Please specify the seal between a spray tank's bottom neck and its screw cap. The neck's end face is a ring from 34 to 44 mm in diameter. The cap's floor faces it, inside a 44.8 mm bore. A filter is held in the same gap by a flat rim, 38 mm across and 1 mm thick, which must not keep the seal from closing. Users take the cap off with wet hands to rinse the filter, upside down as often as not, and the seal mustn't drop out and get lost. It sees water-based pesticide, under the head of a small tank, and the cap is only hand-tight. 300 a year, plus spares.

Hand torque closes only a soft, narrow ring, so this is a flat ring of EPDM, which suits water-based chemicals. It is die-cut from sheet, as a moulded ring would need a mould of its own.

Thickness follows from the filter's rim. At 1.5 mm, squeezed by a fifth, the rubber is still 1.2 mm thick, so the seal closes before the 1 mm rim is pinched.

The bore is 39 mm, half a millimetre clear of the rim all round. That leaves 2.5 mm of sealing width on the neck's face.

The outside is 45.2 mm, 0.4 mm more than the cap's bore. The ring therefore has to be pressed in, and it stays in the cap when someone turns it over.

The part in OpenSCAD (millimetres):

```openscad
// Sump gasket.

$fn = 96;

SUMP_D = 44;
SUMP_MOUTH = 34;
RIDGE_PLAY = 0.4;
GASKET_T = 1.5;
SIEVE_RIM = 2;
SUMP_GASKET = [SUMP_MOUTH + 2 * SIEVE_RIM + 1, SUMP_D + 2 * RIDGE_PLAY + 0.4];

module ring(bore, outside, t) {
    linear_extrude(t)
        difference() {
            circle(d = outside);
            circle(d = bore);
        }
}

ring(SUMP_GASKET[0], SUMP_GASKET[1], GASKET_T);
```
